A buoy's radar reflector is built from four upright vanes and one level plate, round a vertical tube of 19.05 mm. Together they form eight right-angled corners, four above the plate and four below. Design the plate.

Measured from the tube's axis, the vanes stand at 45°, 135°, 225° and 315°. They are 3.04 mm thick and reach out to 87.7 mm. At mid-height each has a slit 3.3 mm high, open toward the tube and ending at 43.9 mm. The plate must lock into these slits, so that the corners are square before anything is welded.

The tail of a wind vane sweeps to within 128 mm of the axis. The set stands high on the mast in salt air and storms, so keep it light. 24 a year.

Radar comes back strongly only from corners that are truly square, so the parts should set their own angles. Plate and vanes go together like an egg crate. Each vane is slit over its inner half, and the plate is slotted from 43.8 mm outward, through its corners. Pushed inward, they meet, and the long slots hold each vane's direction in plan to within 0.4°. They don't hold it upright: the play of 0.26 mm in a slot only 3.04 mm deep lets a vane lean by almost 5°. The slots alone therefore miss the brief's square corners, and each vane must be clamped to a square standing on the plate before it is tacked.

The plate is a 124 mm square with its corners at the vanes' tips. Its straight sides join neighbouring tips and close each corner with a triangle. It stays 40 mm clear of the wind vane's tail.

I use 3.04 mm sheet of 316, which fits the 3.3 mm slits with a little play and can be welded to the tube. The middle hole is 19.35 mm, a sliding fit on it. Between that hole and the slots 34 mm of metal remains, enough to keep the four quarters in one piece. Everything is one laser cut.

The model, in OpenSCAD:

```openscad
// Reflector plate.

$fn = 96;

THIN = 3.04;
TOPMARK_TUBE = [19.05, 1.6];
REFLECTOR = 124;
SLOT_W = 3.3;
REFLECTOR_TIP = REFLECTOR / sqrt(2);

module plate() {
    linear_extrude(THIN)
        difference() {
            square(REFLECTOR, center = true);
            circle(TOPMARK_TUBE[0] / 2 + 0.15);
            for (a = [45 : 90 : 315])
                rotate(a)
                    translate([REFLECTOR_TIP / 2, -SLOT_W / 2])
                        square([REFLECTOR, SLOT_W]);
        }
}

plate();
```
